This part carries a pipette's spring-driven tip ejector. Distances run back from the body's mouth along the nozzle's axis, which rises 20° to the rear.
- An acetal socket, 12.8 mm across with an 8.9 mm bore, slides on the axis. Cocked, it ends at 28.9 mm. It must stop 0.6 mm further back, under 50 N.
- Its spring, 8 mm across, presses at 24.4 mm with 13.3 N.
- A guide sleeve, thread M6 × 0.75 from 24.4 to 29.5 mm, needs holding. A 3 mm tube passes through it and out behind.
- The tube's tab, 6.2 mm wide and 1 mm thick, rests behind this part and reaches 6.9 mm above the axis. It retreats 4 mm and must not turn.
- An acetal latch, 16.2 by 1.8 mm, crosses with its front at 22.4 mm. Its head, 15.5 mm above the axis, may sink 1.6 mm, then takes 40 N. Its 4.2 mm spring stands at 27 mm.
- The body's two bosses for 2.2 mm screws end 31 mm level behind the mouth, 4.3 mm lower, 9.6 mm to each side, with 2.1 mm free behind them. There two legs, backed by ribs from 2.5 to 11.5 mm above the screws, take a push to the rear.
- 20,000 a year.

Socket, latch and tube all have to line up, so one acetal moulding guides them. Acetal slides well, and the latch moves under load here. But latch and socket are acetal too, and this pair wears and squeaks when dry, so the latch's faces run in silicone grease.

The socket runs in a pocket that narrows from 13.35 to 13.1 mm. The pocket's floor stops it. At 50 N the socket's ring presses with 50 / (π × (6.4² − 4.45²)) = 0.8 N/mm².

A threaded spigot rises from the floor. It holds the guide sleeve, and the ejector spring sits on its end.

The latch slides in a cross slot with 0.25 mm of play behind it. The spring's 13.3 N press it against the front wall, which is 2.9 mm thick.

A peg stands inside the latch's spring and stops the head after 1.6 mm. At its 2.6 mm tip, 40 N give 7.6 N/mm², and this load stays out of the latch's ring.

Two prongs behind hold the tab with 0.1 mm to each side. The ears stand upright although the body leans 20°, so they lie flat on the body's bosses. They reach 11 mm above the screws, where the legs behind them take the socket's 50 N. On the screws alone they would bend most at the screw holes, 15 mm below the axis, with 50 × 15 / (2 × (5.6 − 2.4) × 2² / 6) = 176 N/mm², over twice acetal's yield.

CAD program (build123d, mm):

```python
"""Bracket. The origin lies in the mouth; z runs out along the nozzle's axis, so distances back are negative, and x points up.

MOUTH, EAR_X and TOP_SCREW_Z are in the upright pipette's frame, with x to the rear and z up.
"""

import math
from build123d import *

TOP_SCREW_Y, TOP_SCREW_Z, EAR_X, EAR = 9.6, 101, -11.5, 2  # the body's screws; front and thickness of the ears
PASS = 2.4
SIDES = (1, -1)
MOUTH = (-42.5, 0, 105.3)
DROOP = 20
RETREAT = 4
PRESS = 1.6
LATCH_S, LATCH_T, LATCH_W, LATCH_HEAD = -24.2, 1.8, 16.2, 15.5
BRACKET_BACK, BRACKET_FLOOR, BRACKET_FRONT, BRACKET_TOP, SPIGOT_END = -31.3, -29.5, -19.5, 8.3, -24.4
BARREL_D = 12.8
GUIDE_D = 6
TUBE_D = 3
TAB_T = 1
TAB_W = 6.2
PEG_S = -27
NOSE = Plane(MOUTH, x_dir=(0, 0, 1), z_dir=(-1, 0, 0)).rotated((0, -DROOP, 0))
CUT = Mode.SUBTRACT


def turned(*profile):
    """A solid of revolution about z from (radius, z) corners."""
    return Solid.revolve(Face(Wire.make_polygon([(r, 0, z) for r, z in profile])), 360, Axis.Z)


def rod(d, start, end, draft=0.0):
    """A pin or hole between two points, which narrows by its draft."""
    way = Vector(end) - Vector(start)
    less = way.length * math.tan(math.radians(draft))
    place = Plane(start, z_dir=way)
    return Solid.make_cone(d / 2, d / 2 - less, way.length, place) if draft else Solid.make_cylinder(d / 2, way.length, place)


def both_sides(half):
    """An outline from its +y half."""
    return [*half, *((p[0], -p[1], *p[2:]) for p in half[::-1] if p[1])]


def bracket_pocket():
    return rod(BARREL_D + 0.55, (0, 0, BRACKET_FRONT), (0, 0, BRACKET_FLOOR), 0.7)


with BuildPart() as bracket:
    with BuildSketch(Plane.XY.offset(BRACKET_BACK)):
        Polygon(both_sides([(BRACKET_TOP, 3), (3.5, 10), (-6, 10), (-8.3, 6.5)]), align=None)
    extrude(amount=BRACKET_FRONT - BRACKET_BACK, taper=0.6)
    with BuildSketch(Plane.XY.offset(BRACKET_BACK)):  # fork that keeps the tube's tab from turning
        with Locations(*[(3, s * (TAB_W / 2 + 0.85)) for s in SIDES]):
            Rectangle(4, 1.5)
    extrude(amount=-RETREAT - TAB_T - 0.5, taper=0.6)
    with BuildSketch(Plane(NOSE.location.inverse() * Plane.YZ.offset(EAR_X).location)):  # ears
        with Locations(*[(s * TOP_SCREW_Y, TOP_SCREW_Z + 4) for s in SIDES]):
            SlotOverall(14, 5.6, rotation=90)
        with Locations(*[(s * TOP_SCREW_Y, TOP_SCREW_Z - 0.35) for s in SIDES]):
            SlotOverall(PASS + 0.7, PASS, rotation=90, mode=CUT)
    extrude(amount=EAR / math.cos(math.radians(DROOP)), dir=(0, 0, -1))
    with BuildSketch(Plane.XY.offset(BRACKET_BACK)):  # cheeks that tie the ears to the body
        with Locations(*[(-7.6, s * 9.5) for s in SIDES]):
            Rectangle(5.4, 4.4)
    extrude(amount=5.5, taper=0.6)
    add(bracket_pocket(), mode=CUT)
    add(rod(TUBE_D + 0.3, (0, 0, BRACKET_BACK), (0, 0, BRACKET_FLOOR)), mode=CUT)
    with BuildSketch(Plane.YZ):  # slot for the latch
        with Locations((0, LATCH_S + (LATCH_T - 0.25) / 2)):
            Rectangle(LATCH_W + 0.3, LATCH_T + 0.25)
    extrude(amount=9, both=True, taper=-0.55, mode=CUT)
    add(turned((GUIDE_D / 2, BRACKET_FLOOR), (4.1, BRACKET_FLOOR), (4, SPIGOT_END), (GUIDE_D / 2, SPIGOT_END)))  # takes the guide sleeve
    add(rod(2.8, (BRACKET_TOP - 0.5, 0, PEG_S), (LATCH_HEAD - PRESS, 0, PEG_S), 1))  # spring peg, and the latch's stop

result = bracket.part
```
